A camera on the robot looks up into a mirror that hangs under a disc. Three equal posts carry the disc, and the camera sees the field between them, so each must hide as little as possible and not shine. Twelve a year.

Measure out from the head's axis and up from its shelf. At the foot, a pillar offers a flat radial seat from 7.5 mm out, with an M3 thread 11.5 mm out and 12 mm up. A lug has a 3.4 mm hole 36 mm out and 12 mm up. The camera's holder starts 19 mm up and reaches 45 mm out.

The disc, 200 mm across and 2 mm thick, has its underside 154 mm up, with a radial slot 8.3 x 2.3 mm centred 92 mm out. Below it the mirror's frame reaches 84 mm out. A rubber pad on the frame, 68 mm out, presses upward; its top works at 141.4 mm.

A 50 N push on the disc puts up to two thirds on one post.

Seen from the camera, a flat blade set edge-on hides only its thickness. So the post is one 2 mm piece of 6061, laser-cut and anodised black against reflections.

A foot arm 10 mm deep runs from 7.5 mm outward, 7 to 17 mm up, under the camera's holder. Two 3.4 mm holes, 24.5 mm apart, fix it to pillar and lug, so it can't pivot on one screw. A third, 68 mm out, is a spare and stays empty. The upright is 11 mm wide and starts 87 mm out, 3 mm clear of the frame. At the top a finger reaches in to 55 mm and fills the space between pad and disc. A tab 8 mm wide passes through the slot.

One post takes 33 N at 142 mm above its screws, or 4.7 N m. In the arm, across a hole, that is 148 N/mm² against a yield of about 275. Each foot screw holds 4.7 / 0.0245 = 190 N.

CAD program (OpenSCAD, mm):

```openscad
// Head post, lying flat: x runs out from the head's axis, y up from the ground, with the head's shelf at y = 440.

$fn = 96;
eps = 0.01;

CLEAR = 3.4;
BLADE_T = 2;
BLADE_OUT = 98;
BLADE_IN = 87;
BLADE_LOW = 447;
BLADE_ARM = 10;
BLADE_TOE = 7.5;
TOE_SCREW_AT = 11.5;
BLADE_FINGER = 55;
BLADE_TAB = 8;
BLADE_TAB_AT = 92;
BLADE_TOP = 606;
BLADE_SPARE = 68;
DISC_Z = 594;
HEAD_STANDOFF = 15;
PAD_T = 3;
PAD_SQUEEZE = 0.6;
LUG_AT = 36;

arm = BLADE_LOW + BLADE_ARM;
finger = DISC_Z - HEAD_STANDOFF + PAD_T - PAD_SQUEEZE;
tab = BLADE_TAB / 2;

// Unit vector from p to q.
function toward(p, q) = let (d = [q[0] - p[0], q[1] - p[1]]) d / norm(d);

// The points of a square corner p between its neighbours a and b.
function corner(a, p, b) =
    len(p) < 3 ? [p] :
    let (r = p[2], u = toward(p, a), v = toward(p, b),
         centre = [p[0], p[1]] + r * (u + v), steps = $fn / 4)
    [for (i = [0 : steps])
        let (t = 90 * i / steps) centre - r * (v * cos(t) + u * sin(t))];

// A polygon; a corner with a third number is rounded to that radius.
module rounded(points) {
    n = len(points);
    polygon([for (i = [0 : n - 1])
        each corner(points[(i + n - 1) % n], points[i], points[(i + 1) % n])]);
}

module holes(places, d) {
    for (p = places)
        translate([p[0], p[1], -eps])
            cylinder(d = d, h = BLADE_T + 2 * eps);
}

module post() {
    difference() {
        linear_extrude(BLADE_T)
            rounded([
                [BLADE_TOE, BLADE_LOW],
                [BLADE_OUT, BLADE_LOW, 1],
                [BLADE_OUT, DISC_Z],
                [BLADE_TAB_AT + tab, DISC_Z],
                [BLADE_TAB_AT + tab, BLADE_TOP, 1.5],
                [BLADE_TAB_AT - tab, BLADE_TOP, 1.5],
                [BLADE_TAB_AT - tab, DISC_Z],
                [BLADE_FINGER, DISC_Z],
                [BLADE_FINGER, finger],
                [BLADE_IN, finger, 1],
                [BLADE_IN, arm, 15],
                [BLADE_TOE, arm]
            ]);
        holes([for (x = [TOE_SCREW_AT, LUG_AT, BLADE_SPARE]) [x, BLADE_LOW + BLADE_ARM / 2]], CLEAR);
    }
}

post();
```
